Right half of a pipette pump's pistol-grip housing, 20,000 a year. Datum: grip's underside; x rearward, z up, seam at y = 0.

- Left half: 0.9 mm lip inside the seam; pilot bosses for 2.2 x 9.5 screws at (x, z) = (-62, 162), (-33, 154), (17, 68), (-13.5, 66), each with a 3.6 mm recess, 0.9 deep.
- Base cap, 2 mm wall, covers up to z = 23.5; its 6 mm hook at x = -5 catches on a ledge with its top at z = 16. A rear cover starts at the line (-2.5, 154), (14, 121), (32, 97); its 6 mm latch catches on a ridge at the seam, at about (-9, 151).
- Nose flange: post 10.8 square at (-77, 150), leaning 22°.
- Key stems, 10.8 diameter, through (-28.5, 112.5) and (-30.6, 91.3), sloping 15° down rearward.
- Pump: 22 square, z = 46 to 57.5, centred on x = -1.
- Two microswitches on the left half's pins at (-6.7, 94.8) and (-8.7, 73.7), their faces 2.5 mm left of the seam; keep them there.
- Valve block on the stems' axes: 8.4 mm barrels, back of its lid 47 mm from (-28.5, 112.5) along the stem. It stops the keys, so the shell must back it.
- Motor: 24.4 diameter, along x from 3.5 to 15.8 at z = 33.
- Two AAA cells at y = ±5.4, rear ends at (19.5, 118.5), sloping 27° down rearward, the right one's plus pole to the rear; a bridge contact 15.8 wide joins their front ends.
- Board behind them, 1.2 thick, leaning 4°: ears 4 high and 24.2 across at (27.4, 114).
- Nose cone: screws on to the flange, and its rim, 37.1 bore and 1 deep, hoops a lip of both halves.

Loads: 50 N on a key or the nose tip. Wiped with ethanol; assembled by hand.

The shell has to close over units that already lie in the left half, so everything on it must engage straight across the seam. That suits an ABS moulding parted on the seam, with 2 mm walls and ribs of about 1.2 mm drafted from it.

Each screw gets a 4.8 mm well from outside, so the heads sit deep and only this half shows them. A 3.5 mm spigot, 0.7 long, enters each recess of the left half and lines the two up, and a rebate takes the lip. Two slim posts reach across the seam and end 0.1 mm above the microswitches, which then can't leave their pins.

Where the base cap and rear cover overlap, the wall steps in by 2.2 mm, so their 2 mm walls lie flush with the grip. The openings for stems and flange post are half in this shell. The post is therefore trapped when the screws are tight, and needs no fastener of its own. A rib cradles the pump's square body.

CAD program (build123d, mm):

```python
"""Right shell, drawn on the near side of the seam (y < 0) and mirrored at the end."""

import math
from functools import cache
from build123d import *

WALL, STEP_OUT, STEP_IN, RIB, DRAFT, PLAY = 2, 2.2, 3.7, 1.2, 0.75, 0.1  # STEP: depths of the walls that go under cap and cover
GRIP = [(-21.8, -1, 19.5, -1, 17.5), (-22.7, 24, 24, 24, 18.5), (-23, 48, 26, 48, 19), (-20.5, 74, 25, 73, 17.5), (-17.5, 98, 22.5, 92, 16),
        (-18.5, 117, 22, 106, 15.5), (-25, 136, 18, 121, 13.5)]
HEAD = [(38, 94.5, 40, 126.5, 13.5), (21, 102.5, 25, 135, 16.5), (4, 111, 10.5, 143, 18), (-12.5, 120, -4, 151, 18), (-27, 130, -18, 158.5, 16.5),
        (-39.5, 140.5, -31.5, 165, 13.5), (-50.5, 146.5, -44, 168.5, 11.5), (-58, 149.5, -58, 169.5, 10.5), (-61.5, 150, -69, 167.5, 10), (-63.5, 149.7, -79, 163.5, 10)]
FULL, EGG, THROAT_R, REAR_R = 2.2, 0.1, 7, 4  # fullness of the sections; the head is narrower on top
SEAM = [(-2.5, 154), (14, 121), (32, 97)]  # edge of the battery cover: a line, then an arc
ARROWS, ARROW_R, ARROW_DEEP = [(-7.5, 108, 90), (-8, 87, -90)], 3.8, 0.4
LIP_DEPTH, LIP_H = 1.05, 0.9  # along the seam
SCREWS = [(-62, 162, 3.3, 7), (-33, 154, 1.8, 10.3), (17, 68, 1.8, 10.3), (-13.5, 66, 1.8, 10.3)]  # x, z, seat of the head, depth of the pilot
CLEAR = 2.4
WELL_R = 2.4
CAP_H = 23.5
SPIGOT_Z = 14.5
HOOK_X = -5
HOOK_Y = 12
HOOK_W = 6
LEDGE = 1.5
NOSE_LEAN, BUTTON_LEAN, BAY_LEAN, REAR_LEAN = 22, 15, 27, 4
NOSE = Pos(-77, 0, 150.3) * Rot(0, NOSE_LEAN, 0)
VALVE = Pos(-28.5, 0, 112.5) * Rot(0, 90 + BUTTON_LEAN, 0)
BAY = Pos(19.5, 0, 118.5) * Rot(0, BAY_LEAN, 0)
REAR = Pos(35, 0, 116) * Rot(0, 90 + REAR_LEAN, 0)
PUMP = Pos(-1, 0, 33)
COLLAR_R = 19.5
HOOP_R, HOOP_H = 18.55, 1  # the cone's rim hoops a lip of both shells
FOOT_Z, FOOT_L, FOOT_HALF, FOOT_R, DISC_RIM, DISC_TOP = 3, 24, 10, 1.5, 2.5, 4.5  # where the neck spreads into its disc
RECESS_R = 17.6
RECESS_RIM = 1.2
RECESS_TOP = 2.3
FLOOR_Z = 5
POST = 10.8
PITCH, STAGGER, TRAVEL = 21, 3.5, 5.5
STATIONS = [(0, 0), (PITCH, STAGGER)]
STEM_R = 5.4
STEM_L = 19
EAR_Z = 17
EAR_Y = 7
FACE_Z = STEM_L + TRAVEL
BACK_Z = 45.5
BOX_Z = 41.5
BARREL_R = 4.2
LID_T = 1.5
HOSE_R = 2
SWITCH_X, SWITCH_Y, SWITCH_Z, SWITCH_T, SWITCH_HOLES = 11.4, -8.3, 28.9, 5.8, 6.5
MOTOR_X = 4.5
MOTOR_R = 12.2
MOTOR_L = 12.3
SQUARE = 22
DECK_Z = 13
DIAPHRAGM_Z = 16
BEAD_SEAT = 1.2
CHAMBER_H = 5.1
DECK_TOP = DIAPHRAGM_Z + BEAD_SEAT
PORT_HEAD_Z = DECK_TOP + CHAMBER_H
CELL_L, CELL_Y, BAY_FLOOR, BAY_FRONT, TAIL_TOP, TAIL_BOTTOM, TAIL_END = 44.3, 5.4, -5.35, -50.8, 3.5, -8, -4.2  # AAA cells
BRIDGE_W = 15.8
BRIDGE_TOP = 12
BRIDGE_BACK = 12
KEEP_FRONT = 6.6
TAG_W = 4
BAY_REAR = 1.6
LATCH_TIP = -43
LATCH_Z = 15.6
LATCH_W = 6
CATCH = 0.9
RIDGE_X = LATCH_TIP + 2.7
LEDGE_X = -24
LEDGE_Z = 12.8
BOARD_T, BOARD_Z = 1.2, -8
TAB_Y, TAB_X0, TAB_X1, GROOVE_Y = 12.1, 0.5, 4.5, 10.6  # the board's ears, and the mouth of their blind grooves
LOW = (Align.CENTER, Align.CENTER, Align.MIN)


def turned(*points):
    """A round body about z from (radius, height) points; a third number rounds that corner."""
    with BuildPart() as part:
        with BuildSketch(Plane.XZ) as profile:
            Polygon(*[p[:2] for p in points], align=None)
            for r, z, radius in (p for p in points if len(p) > 2):
                fillet(profile.vertices().sort_by_distance((r, z, 0))[0], radius)
        revolve(axis=Axis.Z)
    return part.part


def drafted(sketch, height, plane=Plane.XY, angle=DRAFT):
    """A sketch extruded from a plane, narrowing by the angle of draft."""
    with BuildPart() as part:
        with BuildSketch(plane):
            add(sketch)
        extrude(amount=height)
        sides = [f for f in part.faces() if abs(f.normal_at().dot(plane.z_dir)) < 0.5]
        draft(sides, plane, math.copysign(1, height) * angle)
    return part.part


def rib(at, x0, x1, z0, z1, start=0.0, end=20, angle=-DRAFT):
    """A rib of the near shell, from start below the seam out to the wall."""
    with BuildSketch() as outline:
        with Locations(((x0 + x1) / 2, (z0 + z1) / 2)):
            Rectangle(abs(x1 - x0), abs(z1 - z0))
    return at * drafted(outline.sketch, end - start, Plane.XZ.offset(start), angle)


def pocket(at, x0, x1, z0, z1, depth):
    """A recess in the near shell, open toward the seam."""
    return rib(at, x0, x1, z0, z1, depth, -1, -DRAFT)


def peg(at, radius, start, end, angle=-DRAFT):
    """A round boss or hole across the near shell."""
    with BuildSketch() as outline:
        Circle(radius)
    return at * drafted(outline.sketch, end - start, Plane.XZ.offset(start), angle)


def oval(a, b, half, egg):
    """The section of the housing between two points of its outline."""
    points = []
    for k in range(12):
        c, s = math.cos(k * math.pi / 6), math.sin(k * math.pi / 6)
        r = (abs(c) ** FULL + abs(s) ** FULL) ** (-1 / FULL)
        points.append((a + b) / 2 + (b - a) / 2 * r * s + Vector(0, half * r * c * (1 - egg * r * s), 0))
    return Wire([Edge.make_spline(points, periodic=True, parameters=list(range(13)))])


def lofted(rows, depth, egg=0.0):
    """A smooth body through the rows, lying depth under the skin."""
    lines = [[Vector(row[i], 0, row[i + 1]) for row in rows] for i in (0, 2)]
    for line, side in zip(lines, (-1, 1)):
        steps = [(b - a).normalized() for a, b in zip(line, line[1:])]
        normals = [(a + b).cross(Vector(0, side, 0)).normalized() for a, b in zip(steps[:1] + steps, steps + steps[-1:])]
        line[:] = [p + inward * depth for p, inward in zip(line, normals)]
    return Solid.make_loft([oval(a, b, row[4] - depth, egg) for a, b, row in zip(*lines, rows)])


@cache
def grip(depth):
    return lofted(GRIP, depth)


@cache
def head(depth):
    back, front = ((NOSE * Pos(side * FOOT_L / 2, 0, FOOT_Z)).position for side in (1, -1))
    return lofted(HEAD + [(back.X, back.Z, front.X, front.Z, FOOT_HALF)], depth, EGG)


@cache
def rounded_head(depth):
    with BuildPart() as part:
        add(head(depth))
        split(bisect_by=Plane(REAR).offset(-depth), keep=Keep.BOTTOM)
        fillet(part.faces().filter_by(Plane(REAR)).edges(), REAR_R - depth)
    return part.part


@cache
def housing(depth):
    """Head and grip, blended at the throat."""
    with BuildPart() as part:
        add(rounded_head(depth))
        add(grip(depth))
        fillet(part.edges(Select.NEW), THROAT_R + depth)
    return part.part


def across(outline):
    """An outline drawn right across the housing, with draft both ways from the seam."""
    with BuildPart() as part:
        add(drafted(outline, 30, Plane.XZ, -DRAFT))
        mirror(about=Plane.XZ)
    return part.part


@cache
def behind_seam():
    """All that lies on the cover's side of its edge."""
    with BuildSketch() as outline:
        with BuildLine():
            edge = Line(*SEAM[:2])
            TangentArc(*SEAM[1:], tangent=edge % 1)
            Polyline(SEAM[2], (50, SEAM[2][1]), (50, SEAM[0][1]), SEAM[0])
        make_face()
    return across(outline.sketch)


def tail_zone():
    """Where the shells step in and run on under the cover: its sides, and the ledges under its front."""
    with BuildPart() as part:
        with Locations(BAY * Pos(0, 0, TAIL_BOTTOM)):
            Box(60, 50, TAIL_TOP - TAIL_BOTTOM, align=LOW)
        with Locations(BAY * Pos(LEDGE_X, 0, LEDGE_Z)):
            Box(15, 50, 8, align=(Align.MAX, Align.CENTER, Align.MIN))
        add(Pos(-2.3, 0, -1) * behind_seam(), mode=Mode.INTERSECT)
    return part.part


def below(z):
    with BuildSketch() as outline:
        Polygon((-40, -15), (40, -15), (40, z), (-40, z), align=None)
    return across(outline.sketch)


def inner_ribs():
    """Walls and ribs that both shells have"""
    ribs = [rib(BAY, BAY_FRONT - RIB, BAY_REAR + RIB, BAY_FLOOR - RIB, BAY_FLOOR, -1),  # floor of the bay
            rib(BAY, BAY_FRONT - RIB, BAY_FRONT, BAY_FLOOR - 0.5, 20, -1),  # its front wall
            rib(BAY, BAY_REAR, BAY_REAR + 1.4, BAY_FLOOR - 0.5, TAIL_TOP - 0.4, -1),  # its rear wall
            rib(BAY, BAY_FRONT - 0.5, BAY_FRONT + 3.4, BRIDGE_TOP + PLAY, BRIDGE_TOP + PLAY + RIB, -1),  # roof and ledge, each with a lip, and stop for the bridge
            rib(BAY, BAY_FRONT + 2.7, BAY_FRONT + 3.7, BRIDGE_TOP - 1.3, BRIDGE_TOP + 0.7, -1),
            rib(BAY, BAY_FRONT - 0.5, BAY_FRONT + 1.7, BRIDGE_TOP - BRIDGE_BACK - 2.1, BRIDGE_TOP - BRIDGE_BACK - 1.1, -1),
            rib(BAY, BAY_FRONT + 1.2, BAY_FRONT + 2.2, BRIDGE_TOP - BRIDGE_BACK - 1.7, BRIDGE_TOP - BRIDGE_BACK + 0.3, -1),
            rib(BAY, BAY_FRONT - 0.5, BAY_FRONT + 3, BRIDGE_TOP - 1.6, BRIDGE_TOP + 0.5, BRIDGE_W / 2 + PLAY),
            rib(BAY, RIDGE_X - 0.1, RIDGE_X + 1.6, LATCH_Z + PLAY, 20, -1),  # ridge for the cover's latch
            rib(REAR, TAB_X0 - 1.2, TAB_X1 + 1.2, BOARD_Z - RIB, BOARD_Z + BOARD_T + RIB, GROOVE_Y),  # round the board's ear
            rib(VALVE, -5, PITCH + 3, BOX_Z - RIB - 0.15, BOX_Z - 0.15, 1.3),  # cradle of the valve block
            rib(PUMP, -SQUARE, SQUARE / 2 + 2, DECK_TOP + 1, DECK_TOP + 1.2 + RIB, SQUARE / 2 - 3),  # cradle of the pump
            rib(PUMP, -SQUARE, MOTOR_X - 1, -9.2, -9.2 + RIB, -1),  # keeps the charging leads off the crank
            rib(Pos(HOOK_X, 0, SPIGOT_Z), -HOOK_W, HOOK_W, -1, LEDGE, HOOK_Y + PLAY)]  # ledge for the base cap's hook
    ribs += [rib(BAY, x, x + RIB, BAY_FLOOR - 0.5, 2, 2 * CELL_Y) for x in (-36, -6)]  # beside the cells
    ribs += [rib(BAY, 0.7 - CELL_L, 0.7 + RIB - CELL_L, KEEP_FRONT, 20, 3.5)]  # over their front ends
    ribs += [rib(PUMP, x, x + RIB, -6, 9, 8) for x in (MOTOR_X + 2, MOTOR_X + 7)]  # round the motor
    for x, z in STATIONS:
        ribs += [rib(VALVE, x - 1.3, x - 0.2, z + 10, z + FACE_Z, STEM_R + 0.3),  # keeps the stem from turning
                 rib(VALVE, x - 0.8, x + 4, z + 10, z + EAR_Z + 0.5, STEM_R + 0.3),  # stops its ear
                 rib(VALVE, x - 0.6, x + 0.6, BACK_Z + LID_T + PLAY, 65, -1)]  # backs the lid
    return ribs


def seats():
    """What the parts take out of those ribs"""
    cuts = [pocket(BAY, BAY_FRONT - 2, -33, -7.2, -2.1, HOSE_R + 0.3),
            pocket(PUMP, -SQUARE / 2, SQUARE / 2, DECK_Z, PORT_HEAD_Z, SQUARE / 2),
            PUMP * Solid.make_cylinder(MOTOR_R, MOTOR_L, Plane.YZ.offset(MOTOR_X))]
    return cuts + [VALVE * Solid.make_cylinder(BARREL_R + 0.05, 5, Plane((x, 0, BOX_Z - 3))) for x, z in STATIONS]


def openings():
    """Holes for the buttons and the flange, half in each shell."""
    holes = [VALVE * Solid.make_cylinder(STEM_R + 0.15, STEM_L + 3, Plane((x, 0, z))) for x, z in STATIONS]
    return holes + [pocket(NOSE, -POST / 2 - 0.05, POST / 2 + 0.05, 0, FLOOR_Z + 0.5, POST / 2 + PLAY)]


def seam_band(outer, inner, height):
    """A band along the seam between two depths, for the lip and its rebate."""
    with BuildPart() as part:
        extrude(section(housing(outer), Plane.XZ) - section(housing(inner), Plane.XZ), height, (0, 1, 0))
        add([below(CAP_H + WALL + 2 - inner + outer), Pos(inner - outer - 4, 0, -1) * behind_seam(),
             rib(NOSE, -FOOT_L, FOOT_L / 2 + 8 + outer - inner, -2, FLOOR_Z + 5 + outer - inner, -2)], mode=Mode.SUBTRACT)
    return part.part


def shell(bosses, holes, lip=()):
    """The near shell with these bosses and holes."""
    with BuildPart() as room:
        add(housing(WALL))
        add([tail_zone(), below(CAP_H + WALL)], mode=Mode.SUBTRACT)
        add([head(STEP_IN), grip(STEP_IN)])
        add(rib(NOSE, -FOOT_L, FOOT_L / 2 + 1, -2, FLOOR_Z - PLAY, -1), mode=Mode.SUBTRACT)
        add(inner_ribs() + bosses, mode=Mode.SUBTRACT)
    with BuildPart() as tail:
        add(head(STEP_OUT))
        add(tail_zone(), mode=Mode.INTERSECT)
        split(bisect_by=Plane(REAR).offset(TAIL_END), keep=Keep.BOTTOM)
    with BuildPart() as part:
        add(housing(0))
        add(NOSE * turned((0, RECESS_TOP), (RECESS_R, RECESS_RIM), (RECESS_R, PLAY - HOOP_H), (HOOP_R - 0.2, PLAY - HOOP_H), (HOOP_R - 0.2, 0), (COLLAR_R - 0.2, 0.08),
                          (COLLAR_R - 0.3, DISC_RIM, 1.3), (0, DISC_TOP)))
        fillet(part.edges(Select.NEW), FOOT_R)
        add([behind_seam(), below(CAP_H)], mode=Mode.SUBTRACT)
        add([tail.part, grip(STEP_OUT) & below(CAP_H + 1)])
        add([room.part, below(SPIGOT_Z)], mode=Mode.SUBTRACT)
        split(bisect_by=Plane.XZ)
        if lip:
            add(lip)
        add(openings() + seats(), mode=Mode.SUBTRACT)
        for x, z in STATIONS:
            add(pocket(VALVE, x - 0.15, x + STEM_R + 0.2, z + EAR_Z, z + STEM_L + 1, EAR_Y + 0.2), mode=Mode.SUBTRACT)
        add(pocket(REAR, TAB_X0 - PLAY, TAB_X1 + PLAY, BOARD_Z - PLAY, BOARD_Z + BOARD_T + PLAY, TAB_Y + PLAY), mode=Mode.SUBTRACT)
        for x0, x1 in ((LATCH_TIP - 0.3, RIDGE_X), (RIDGE_X + 1.5, LEDGE_X + 1)):  # the latch's track, before and behind its ridge
            add(pocket(BAY, x0, x1, LEDGE_Z - 1, LATCH_Z + CATCH + 0.25, LATCH_W / 2 + 0.2), mode=Mode.SUBTRACT)
        with BuildPart(mode=Mode.SUBTRACT):  # fill and empty arrows, outlined by a groove
            with BuildSketch(Plane.XZ):
                for x, z, turn in ARROWS:
                    with Locations((x, z)):
                        RegularPolygon(ARROW_R, 3, rotation=turn)
                        RegularPolygon(ARROW_R - 1, 3, rotation=turn, mode=Mode.SUBTRACT)
            extrude(amount=20)
            add(grip(ARROW_DEEP), mode=Mode.SUBTRACT)
        add(holes, mode=Mode.SUBTRACT)
    return part.part


def switch_pins(end):
    return [VALVE * Pos(x + SWITCH_X, 0, z + SWITCH_Z + end * SWITCH_HOLES / 2) for x, z in STATIONS]


screws = [Pos(x, 0, z) for x, z, *_ in SCREWS]
bosses = [peg(at, WELL_R + 1.2, -1, 20) for at in screws] + [peg(at, 1.3, -1, 20) for at in switch_pins(-1)]
bosses.append(rib(BAY, -0.6, BAY_REAR + 0.5, -RIB / 2, RIB / 2, CELL_Y + TAG_W / 2 + 0.4))  # only a plus pole reaches past it to the contact
holes = [peg(Pos(x, 0, z), WELL_R, seat, 20) for x, z, seat, _ in SCREWS] + [Pos(0, -LIP_H - PLAY, 0) * seam_band(LIP_DEPTH - PLAY, WALL + 0.15, 2)]
with BuildPart() as part:
    add(shell(bosses, holes))
    add([peg(at, 1.25, SWITCH_Y + SWITCH_T + PLAY, 0.5) for at in switch_pins(-1)])  # posts that keep the microswitches on their pins
    add([peg(at, 1.75, 0.5, -0.7, DRAFT) for at in screws])  # spigots that line the shells up
    add([peg(at, CLEAR / 2 - 0.05, -1, 4) for at in screws], mode=Mode.SUBTRACT)
    mirror(about=Plane.XZ, mode=Mode.REPLACE)

result = part.part
```
